- Closes the open end of the barrel that houses a robot's shoulder motor, against dust and hands. It comes off for cable work.
- Datum: the barrel's end face and axis. The face is a ring of 186 mm outside and 156 inside, with four M5 threads, 11 mm deep, on a 171 mm circle at 45° to the horizontal.
- The motor's rear end and a plug stand up to 25 mm out of the face, within 62 mm of the axis.
- A grease pipe of 12 mm runs parallel to the axis, 58 mm from it on the horizontal, and ends 33 mm beyond the face. Its nipple is screwed in from outside, after the lid is on.
- No load beyond knocks. Indoors, 5 to 40 °C.
- Yearly need: 300.

The motor stands 25 mm proud, so a flat plate will not do. The lid is a shallow cup, 34 mm high and 30 deep inside, which leaves 5 mm behind the motor. Its outside matches the barrel's 186 mm and its bore the 156 mm, so the rim covers the whole ring.

That rim is 15 mm wide. Each screw sits in a 10 mm counterbore, with 2.5 mm of wall on either side. The counterbore is 14 mm deep, so an M5 × 30 screw passes 20 mm of rim and engages 10 mm of thread.

A 12.5 mm hole lets the grease pipe through the 4 mm end wall; the pipe stops 1 mm below the surface and its nipple stays reachable. Every surface but the holes is round, so the lid is turned from 6061-T6 from both sides, then drilled and painted. No casting pattern is needed.

The model, in FreeCAD:

```python
"""Shoulder lid."""

import math
import FreeCAD as App
import Part
from FreeCAD import Vector

EDGE_BREAK = 0.5
CLEAR = {3: 3.4, 4: 4.5, 5: 5.5, 6: 6.6, 8: 9, 10: 11}
DOWN = Vector(0, 0, -1)

SHOULDER_MOTOR_SQUARE = 100
BARREL_R = 93
BARREL_END = 166
LID_END = 200


def polar(radius, angle):
    return radius * math.cos(math.radians(angle)), radius * math.sin(math.radians(angle))


def circle_of(diameter, count, z):
    """Points on a bolt circle, which straddle the x axis."""
    first = 180 / count
    return [Vector(*polar(diameter / 2, first + 360 * k / count), z) for k in range(count)]


def rims(shape, radius, z):
    """The round edges of a radius at a height."""
    return [e for e in shape.Edges
            if isinstance(e.Curve, Part.Circle)
            and abs(e.Curve.Radius - radius) < 0.001
            and abs(e.Curve.Center.z - z) < 0.001]


LID_CIRCLE, LID_BORE = 171, 156
LID_HIGH = LID_END - BARREL_END
LID_HOLES = circle_of(LID_CIRCLE, 4, LID_HIGH)
LID_SUNK_D, LID_SUNK_DEPTH = 10, 14
GREASE_PIPE_D = 12
LID_PIPE_HOLE = Vector(SHOULDER_MOTOR_SQUARE / 2 + 8, 0, LID_HIGH)
LID_PIPE_HOLE_D = GREASE_PIPE_D + 0.5

lid = Part.makeCylinder(BARREL_R, LID_HIGH)
lid = lid.cut(Part.makeCylinder(LID_BORE / 2, LID_HIGH - 4))
for radius, z, size in (
    (LID_BORE / 2, LID_HIGH - 4, 4),
    (LID_BORE / 2, 0, EDGE_BREAK),
    (BARREL_R, 0, 1),
    (BARREL_R, LID_HIGH, 1.2),
):
    lid = lid.makeChamfer(size, rims(lid, radius, z))

for p in LID_HOLES:
    lid = lid.cut(Part.makeCylinder(CLEAR[5] / 2, LID_HIGH, p, DOWN))
    lid = lid.cut(Part.makeCylinder(LID_SUNK_D / 2, LID_SUNK_DEPTH, p, DOWN))
lid = lid.cut(Part.makeCylinder(LID_PIPE_HOLE_D / 2, LID_HIGH, LID_PIPE_HOLE, DOWN))

mouths = rims(lid, LID_SUNK_D / 2, LID_HIGH) + rims(lid, LID_PIPE_HOLE_D / 2, LID_HIGH)
lid = lid.makeChamfer(EDGE_BREAK, mouths)

result = lid
Part.show(result)
```
